A towing robot needs a cross member that closes the rear of its welded frame and takes the cart's pull. It spans two side plates, 12 mm thick, whose inner faces are 420 mm apart, and meets a floor plate whose top is 50 mm above the ground. A hitch with a 12 mm base plate mounts on its outer face by four M12 x 30 screws on an 80 mm square, centred 150 mm above the ground, with two 8 mm dowels at that centre's height plus 40 mm, 75 mm to each side. The pull is 3 kN, straight back. A folded rear panel stands on its upper edge, 217 mm up, with M6 screws at the middle and 130 mm to each side, 7 mm from the member's inner face. A fender bar joins its outer face, 25 to 75 mm up. It sits behind the driven axle, where weight improves grip. We build 100 a year.

The pull bends the member between the side plates. With 3 kN in the middle of 420 mm the moment is 315 N m. A plate 179 mm high and 25 mm thick has a section of 18,600 mm³, so the stress is about 17 MPa.

The thickness serves the threads and the weight. An M12 x 30 screw leaves 18 mm beyond the hitch's plate, one and a half diameters, and all of it finds thread in 25 mm. The member also puts nearly 15 kg behind the axle.

It is laser cut from mild steel, without the hitch's holes: through 25 mm a laser's cut is too rough for them. The four for M12 are drilled 10.2 mm and tapped, and the two for the dowels are drilled and reamed to 8 H7. A tab at each end, 40 mm high, enters the side plate and sets the height before welding; it stops 1 mm short of the outer face. The lower edge is 38 mm above the ground, so it overlaps the floor's edge by 12 mm and leaves a corner for the weld. The panel's M6 holes are tapped into the upper edge.

The model, in FreeCAD:

```python
"""Rear member. Outer face up: y is the height above the ground, and z runs outward from the inner face."""

import math
import FreeCAD as App
import Part
from FreeCAD import Vector

HITCH_Z = 150
PITCH = {3: 0.5, 4: 0.7, 5: 0.8, 6: 1, 8: 1.25, 10: 1.5, 12: 1.75}
PLATE = 12
HEAVY = 25
FRAME_BOTTOM = 38
FRAME_REAR = 210
FRAME_X = 210
FRAME_TOP = 217
SIDE_X = FRAME_X + PLATE
REAR_TAB = (160, 200)
PANEL_SCREWS_X = (-130, 0, 130)
PANEL_SCREWS_Y = 217
HITCH_BOLTS = 80
DOWEL = (8, 20)
DOWELS = ((75, 40), (-75, 40))
SIDES = (1, -1)
Y, Z = Vector(0, 1, 0), Vector(0, 0, 1)


def tan(a):
    return math.tan(math.radians(a))


def both(points):
    """Points of one half and their mirror images, as one run."""
    return [*points, *[(-x, y) for x, y in points[::-1]]]


def grid(dx, dy, x=0, y=0):
    return [(x + i * dx / 2, y + j * dy / 2) for i in SIDES for j in SIDES]


def holes(d, places):
    return [Part.makeCylinder(d / 2, HEAVY + 2, Vector(x, y, -1), Z) for x, y in places]


def tapped(size, depth, places, way):
    """Blind tapped holes down from each place, drilled three pitches deeper."""
    core, deep = (size - PITCH[size]) / 2, depth + 3 * PITCH[size]
    down = way * -1
    tools = []
    for place in places:
        tools += [
            Part.makeCylinder(size / 2, depth, place, down),
            Part.makeCylinder(core, deep - depth, place + down * depth, down),
            Part.makeCone(core, 0, core / tan(59), place + down * deep, down),
        ]
    return tools


def cross_member(low, high, tab):
    points = both([(FRAME_X, low), (FRAME_X, tab[0]), (SIDE_X - 1, tab[0]), (SIDE_X - 1, tab[1]), (FRAME_X, tab[1]), (FRAME_X, high)])
    return Part.Face(Part.makePolygon([Vector(x, y, 0) for x, y in points + points[:1]]))


member = cross_member(FRAME_BOTTOM, FRAME_TOP, REAR_TAB).extrude(Z * HEAVY)
cuts = holes(12, grid(HITCH_BOLTS, HITCH_BOLTS, 0, HITCH_Z))
cuts += holes(DOWEL[0], [(x, HITCH_Z + z) for x, z in DOWELS])
cuts += tapped(6, 12, [Vector(x, FRAME_TOP, PANEL_SCREWS_Y - FRAME_REAR) for x in PANEL_SCREWS_X], Y)
for tool in cuts:
    member = member.cut(tool)

result = member.removeSplitter()
Part.show(result)
```
